- Outer race of a gearhead's output bearing, and seat of its front seal. Datum: the housing's front seat, heights toward the output.
- Housing: 40 mm bore with 6 mm of free depth below the seat; 53.6 mm recess, 3 deep, above it; six M3 screws on a 48 circle from 30°, reaching in 4.5; a 2.3 mm hole at radius 25, 75°, to clock the ring.
- Rollers: 26, 4 × 3.85 mm, leaning 45° alternately on a 40.5 pitch circle at height 10. They go in after the inner race is in place.
- Inner race: a 40 mm flange turning inside, from height 6.5 to 21.
- Seal: 40 × 50 × 4.
- O-ring: 38 × 1, in a groove of the spigot, seals it in the housing's 40 mm bore.
- Up to height 5.5, a flexing cup inside sweeps 34.9 mm.
- The machine's 56 mm bore surrounds the ring.
- Worst roller 570 N. The row must be regreasable.
- Quantity: 1,500 a year.

A one-piece race needs a way in for the rollers. At their 45° lean they measure 5.2 mm across the chamfered corners, so a 5.5 mm radial hole admits them. A plug closes it, held by a 2 mm pin from behind, and is ground with the groove.

The ring is turned from 100Cr6 and drilled soft. The raceway is induction hardened, then ground in one holding with the spigot and seat.

The ring steps 3 mm down into the housing. That leaves 2.4 mm of steel between the M3 holes and the raceway; holes started 3 mm higher would all but break into the groove.

The bore is 41 mm, 0.5 clear of the flange, and 36.6 in the spigot, clear of the cup. Two M3 grease ports end in 0.8 mm passages that open into the relief at the groove's root, so both flanks stay whole.

The model, in build123d:

```python
"""Bearing ring. The black nose: outer race and seat of the lip seal. It seats on its step; the shoulder stands just clear of the collar. Here z = 0 is the housing's front face, 3 above the seat from which the brief counts its heights."""

from math import copysign, cos, radians, tan
from build123d import *

ADAPTER_L = 22
REAR_L = 12
SPLINE_L = 10
COLLAR_L, SQUARE_T = 3, 8
HOUSING_L = COLLAR_L + SQUARE_T + COLLAR_L
RING_D, RING_L = 55.5, 16.5
OUTPUT_PROUD = 1.5
Z_REAR = ADAPTER_L
Z_SPLINE = Z_REAR + REAR_L
Z_HOUSING = Z_SPLINE + SPLINE_L
Z_RING = Z_HOUSING + HOUSING_L
Z_FACE = Z_RING + RING_L + OUTPUT_PROUD
EDGE, LEAD = 0.5, 0.3  # outside chamfers and lead-ins
GEAR_FIT = 0.005  # taken off the diameter of the ground spigot, which is sorted to its H6 bore for 0.01 of play at most
PITCH = {3: 0.5, 4: 0.7, 5: 0.8}
POINT, MOUTH = 140, 0.2  # point of the carbide drills, chamfer of tapped holes
SPIGOT_D = 40
SPIGOT_BORE = 36.6
SPIGOT_L = 5
GROOVE_W = 1.3
GROOVE_DEPTH = 0.8
GROOVE_TIP = 0.8
STEP_D, STEP_L, STEP_PLAY = 53.5, 3, 0.1
BODY_PCD = 48
BODY_SCREW = 3
RING_SCREWS = (6, 30)
RING_TAP = 5.5
SEAL_D = 50
SEAL_L = 4
SEAL_SUNK = 0.2
SEAL_FLOOR = RING_L - SEAL_SUNK - SEAL_L
ROW_PCD, Z_ROW = 40.5, Z_FACE - 11
ROLLER_D = 4
RING_BORE, RING_LEDGE = 41, 3
VEE = ROLLER_D * cos(radians(45))  # from the row's middle to the apex of each groove
RELIEF_W, RELIEF = 1, 2.9  # width of the grinding relief, and its floor from the row's middle
RING_ROW = Z_ROW - Z_RING
PLUG_D = 5.5
PLUG_ANGLE = 75
PIN_D = 2
PIN_R = 25
PIN_HOLE = 14.1
PORTS = (2, -66)
PORT_SCREW = 3
PORT_SINK = 4.4
PORT_TAP = 3.2
PORT_PASSAGE, PORT_DEPTH = 0.8, 5  # opens into the relief and leaves both flanks whole


def half_section(*corners):
    """Outline of a turned piece from corners (diameter, height), or (diameter, height, chamfer or fillet, size)."""
    with BuildSketch(Plane.XZ) as section:
        Polygon(*[(d / 2, z) for d, z, *_ in corners], align=None)
        for d, z, *edge in corners:
            if edge:
                edge[0](section.vertices().sort_by_distance((d / 2, z, 0))[0], edge[1])
    return section.sketch


def o_ring_z(z, length):
    """Middle of the groove in a spigot that stands on the face at z; a negative length points down."""
    return z + length - copysign(GROOVE_TIP + GROOVE_W / 2, length)


def spigot(z, length, fit):
    """Corners of a spigot with its O-ring groove, from the face at z to the tip."""
    d, root = SPIGOT_D - fit, SPIGOT_D - 2 * GROOVE_DEPTH
    near, far = (o_ring_z(z, length) + side * copysign(GROOVE_W / 2, length) for side in (-1, 1))
    return [(d, z), (d, near), (root, near), (root, far), (d, far), (d, z + length, chamfer, LEAD)]


def raceway(land_d, z, side, stock=0):
    """Corners of a 90 degree groove with its relief, rising; side is 1 in the outer ring and -1 in the inner."""
    apex = ROW_PCD + side * 2 * (VEE - stock / cos(radians(45)))
    mouth, root, floor = abs(apex - land_d) / 2, apex - side * RELIEF_W, ROW_PCD + side * 2 * RELIEF
    return [(land_d, z - mouth), (root, z - RELIEF_W / 2), (floor, z - RELIEF_W / 2), (floor, z + RELIEF_W / 2), (root, z + RELIEF_W / 2), (land_d, z + mouth)]


def angles(pattern):
    count, first = pattern
    return [first + 360 * k / count for k in range(count)]


def on_circle(pcd, pattern, z, up=True):
    """Places on a bolt circle, in a face that looks up or down."""
    return [Rot(0, 0, a) * Pos(pcd / 2, 0, z) * Rot(0 if up else 180, 0, 0) for a in angles(pattern)]


def radial(angle, r, z):
    """A place on the side of a ring, looking outward."""
    return Rot(0, 0, angle) * Pos(r, 0, z) * Rot(0, 90, 0)


def tip(d):
    """Length of a drill's point."""
    return d / 2 / tan(radians(POINT / 2))


def core(size):
    return size - PITCH[size]


def drill_depth(size, thread):
    return thread + 1.6 * PITCH[size]


class DrilledHole(BasePartObject):
    """A hole of steps (diameter, depth) that ends in the drill's point, with a 90 degree mouth of diameter sink."""

    def __init__(self, *steps, sink=0):
        z, corners = EDGE, [(0, EDGE)]
        if sink > steps[0][0]:
            z, corners = (steps[0][0] - sink) / 2, [*corners, (sink + 2 * EDGE, EDGE)]
        for d, depth in steps:
            corners += [(d, z), (d, z := -depth)]
        outline = Wire.make_polygon([(c / 2, 0, h) for c, h in [*corners, (0, z - tip(d))]])
        super().__init__(Solid.revolve(Face(outline), 360, Axis.Z), mode=Mode.SUBTRACT)


class TappedHole(DrilledHole):
    def __init__(self, size, thread, sink=0):
        super().__init__((size, thread), (core(size), drill_depth(size, thread)), sink=sink or size + 2 * MOUTH)


with BuildPart() as ring:
    revolve(half_section(
        (SPIGOT_BORE, -STEP_L - SPIGOT_L), *spigot(-STEP_L, -SPIGOT_L, GEAR_FIT)[::-1], (STEP_D, -STEP_L, chamfer, LEAD), (STEP_D, STEP_PLAY),
        (RING_D, STEP_PLAY, chamfer, LEAD), (RING_D, RING_L, chamfer, LEAD),
        (SEAL_D, RING_L, chamfer, EDGE), (SEAL_D, SEAL_FLOOR, fillet, EDGE), (RING_BORE, SEAL_FLOOR, chamfer, LEAD),
        *raceway(RING_BORE, RING_ROW, 1)[::-1], (RING_BORE, RING_LEDGE, fillet, EDGE), (SPIGOT_BORE, RING_LEDGE, chamfer, LEAD)), Axis.Z)
    with Locations([radial(a, RING_D / 2, RING_ROW) for a in angles(PORTS)]):
        TappedHole(PORT_SCREW, PORT_TAP, sink=PORT_SINK)
        DrilledHole((PORT_PASSAGE, PORT_DEPTH))
    with Locations(radial(PLUG_ANGLE, RING_D / 2, RING_ROW)):  # loading hole for the rollers, its inner edge broken 0.1
        DrilledHole((PLUG_D, (RING_D - ROW_PCD) / 2 + 1))
    with Locations(on_circle(2 * PIN_R, (1, PLUG_ANGLE), -STEP_L, up=False)):
        DrilledHole((PIN_D, PIN_HOLE), sink=PIN_D + 2 * MOUTH)
    with Locations(on_circle(BODY_PCD, RING_SCREWS, -STEP_L, up=False)):
        TappedHole(BODY_SCREW, RING_TAP)

result = ring.part
```
